- Holds the front end of a chimney damper's shaft above a firebox roof, and gives its lever a face to rub on, so that the damper stays where it is set.
- Datum: shaft axis, level, front to back; the lever's rubbing plane is y = 0, with y to the rear.
- Shaft: 8 mm. A 3 mm lever in front is pulled on to the bracket by a 175 N spring pressing on its rear.
- An M5 stop screw, 22 mm below the axis, limits the lever's 90° swing, 45° to each side.
- Firebox roof: flat steel 184 mm below the axis, free from 42 mm ahead of the datum plane to 12 mm behind. Welding is possible.
- A hand or poker may pull the lever forward with 50 N.
- Hot air, no lubrication. One in each fireplace, 1,200 a year.

Nothing but the roof is near enough to hold the shaft, so the bracket is a tall angle: 3 mm S235, laser-cut, folded once and welded down. Its foot points forward, because only 12 mm is free behind.

The upright is 72 mm wide. A 50 N forward pull at shaft height bends it with 50 × 184 = 9.2 N·m, about 85 MPa at the foot, and alone would move the top some 3 mm. In the fireplace the damper's disc meets the flue collar after 1.5 mm, and the collar takes the rest of the pull.

The spring clamps the lever on the flat front face, so friction holds the damper and no notches are needed. The shaft hole is 8.4 mm, loose enough for a hot, dry shaft. A 5.5 mm hole takes the stop screw. The firebox is painted with the lever in place, which keeps paint off the face beneath it.

The model, in FreeCAD:

```python
"""Damper bracket."""

import math

import FreeCAD as App
import Part
from FreeCAD import Vector

PLATE = 3
STOP_HOLE = 5.5
ROOF = 728
DAMPER_Z = 915
DAMPER_STOP = 22
SHAFT_D = 8

low = ROOF + PLATE - DAMPER_Z


def pt(y, z):
    return Vector(-36, y, z)


def bend(r):
    """Quarter arc from the foot up into the upright."""
    y, z = -PLATE, low + 2 * PLATE
    d = r * math.sqrt(0.5)
    return Part.Arc(pt(y, z - r), pt(y + d, z - d), pt(y + r, z)).toShape()


outline = Part.Wire([
    Part.makeLine(pt(-28, low), pt(-PLATE, low)),
    bend(2 * PLATE),
    Part.makeLine(pt(PLATE, low + 2 * PLATE), pt(PLATE, 18)),
    Part.makeLine(pt(PLATE, 18), pt(0, 18)),
    Part.makeLine(pt(0, 18), pt(0, low + 2 * PLATE)),
    bend(PLATE),
    Part.makeLine(pt(-PLATE, low + PLATE), pt(-28, low + PLATE)),
    Part.makeLine(pt(-28, low + PLATE), pt(-28, low)),
])
bracket = Part.Face(outline).extrude(Vector(72, 0, 0))

for z, d in [(0, SHAFT_D + 0.4), (-DAMPER_STOP, STOP_HOLE)]:
    bracket = bracket.cut(
        Part.makeCylinder(d / 2, PLATE + 2, Vector(0, -1, z), Vector(0, 1, 0))
    )

result = bracket
Part.show(result)
```
